- Divides a 100 mm air cylinder; 10 bar can act on either side.
- Datum: the piston's middle plane, with plus toward the rod.
- Rod: 14 mm seat with an O-ring in its middle, which seals against the piston's bore; 20 mm shoulder bearing at +6.8. A nut clamps from behind with about 21 kN.
- Rings to carry: seal 100 × 88 × 3.8; guide ring 100 × 5.6 × 1.5, as far from the rod side as possible; magnet 96 × 78 × 3.
- End buffers: one ring on each side, 78 × 61 mm, with a 1.8 mm thick inner bead of 58.6 mm. They touch the covers at ±11; the piston itself must land 1 mm later.
- Front cover: a 35 mm boss stands 3 mm proud of its landing floor.
- Side load on the guide ring: 703 N.
- Rings must be renewable. 5,000 a year.

All the features are round, so the piston is turned in one piece from 6061-T6 bar. Bore, shoulder face and the seats of seal and guide ring are cut in one chucking, which keeps them true to each other.

The rim is 99.2 mm across and 13.6 mm thick. To fit three rings in that length, the magnet lies in a deeper groove under the guide ring. A 1 mm land parts the guide ring from the seal.

A 60 mm hub reaches ±10 mm, so it lands after 1 mm of buffer squeeze. Grooves 2 mm wide at its foot hold the buffers' beads. In front, a 39 mm recess, 3.2 mm deep, clears the cover's boss by 0.2 mm when the hub lands.

The shoulder bears on 118 mm². Clamping gives 177 MPa, and the full 7,854 N thrust brings it to 244 MPa, under the alloy's 276 MPa yield.

CAD program (build123d, mm):

```python
"""Piston. Middle plane on z = 0, rod toward +z."""

import math
from build123d import *

BORE, STROKE = 100, 25
BARREL_L = 24 + STROKE
COVER_T = 21.5
BODY_L = BARREL_L + 2 * COVER_T
EDGE = 0.3  # broken edges
LEAD_IN = 0.5
FLOOR_Z = 22.5  # the chamber's floor, on which the buffers land
PISTON_HALF = (BODY_L - 2 * FLOOR_Z - STROKE) / 2  # over the buffers
PISTON_D, RIM_HALF = 99.2, 6.8
BUFFER_SQUEEZE = 1  # 2.5 J on top of the full thrust; beyond it the piston's hub lands
PISTON_HUB_D, HUB_HALF = 60, PISTON_HALF - BUFFER_SQUEEZE
RECESS_D, RECESS_R = 39, 1  # down to the rim's face; clears the boss of the rod bush
PISTON_SEAL_ID = 88
SEAL_GROOVE_W = 4
SEAL_GROOVE_Z = 3
BAND_W = 5.6
BAND_T = 1.5
BAND_Z = -2.9
BAND_PLAY = 0.08
BAND_SEAT_D = BORE - BAND_PLAY - 2 * BAND_T
MAGNET_ID = 78
MAGNET_T = 3
SIDE_PLAY = 0.2  # of guide ring and magnet in their grooves
BEAD_ID, BEAD_GROOVE_W = 58.6, 2  # the buffer's bead snaps behind the rim of the hub
SEAT_D = 14


def tan(degrees):
    return math.tan(math.radians(degrees))


def turned(*points):
    """A solid of revolution about z through (radius, z) points."""
    with BuildPart() as solid:
        with BuildSketch(Plane.XZ):
            Polygon(*points, align=None)
        revolve(axis=Axis.Z)
    return solid.part


def bore_cut(d, mouth_z, floor_z, lead=0.0, point=0.0, floor_r=0.0):
    """A hole from mouth_z to floor_z, with a 45 degree lead-in, and a drill point of the given angle or a radius round its floor."""
    way, r = math.copysign(1, floor_z - mouth_z), d / 2
    mouth = [(r + lead, mouth_z), (r, mouth_z + way * lead)] if lead else [(r, mouth_z)]
    with BuildPart() as hole:
        add(turned((0, mouth_z), *mouth, (r, floor_z), (0, floor_z + (way * r / tan(point / 2) if point else 0))))
        if floor_r:
            fillet(hole.edges().filter_by(GeomType.CIRCLE).sort_by_distance((0, 0, floor_z))[0], floor_r)
    return hole.part


grooves = [(PISTON_SEAL_ID, SEAL_GROOVE_W, SEAL_GROOVE_Z), (BAND_SEAT_D, BAND_W + SIDE_PLAY, BAND_Z), (MAGNET_ID, MAGNET_T + SIDE_PLAY, BAND_Z),
           *((BEAD_ID, BEAD_GROOVE_W, side * (RIM_HALF + BEAD_GROOVE_W / 2)) for side in (1, -1))]
with BuildPart() as piston:
    with BuildSketch(Plane.XZ) as section:
        Rectangle(PISTON_D / 2, 2 * RIM_HALF, align=(Align.MIN, Align.CENTER))
        chamfer(section.vertices().group_by(Axis.X)[-1], EDGE)
        Rectangle(PISTON_HUB_D / 2, 2 * HUB_HALF, align=(Align.MIN, Align.CENTER))
        chamfer(section.vertices().filter_by(lambda v: v.X > 0 and abs(v.Y) > HUB_HALF - 0.1), LEAD_IN)
        for root, width, middle in grooves:  # seal, guide ring, magnet and the beads of the buffers
            with Locations((root / 2, middle)):
                Rectangle(BORE, width, align=(Align.MIN, Align.CENTER), mode=Mode.SUBTRACT)
    revolve(axis=Axis.Z)
    add(bore_cut(RECESS_D, HUB_HALF, RIM_HALF, lead=EDGE, floor_r=RECESS_R), mode=Mode.SUBTRACT)
    add(bore_cut(SEAT_D, RIM_HALF, -HUB_HALF, lead=LEAD_IN), mode=Mode.SUBTRACT)
    add(bore_cut(SEAT_D, -HUB_HALF, RIM_HALF, lead=LEAD_IN), mode=Mode.SUBTRACT)

result = piston.part
```
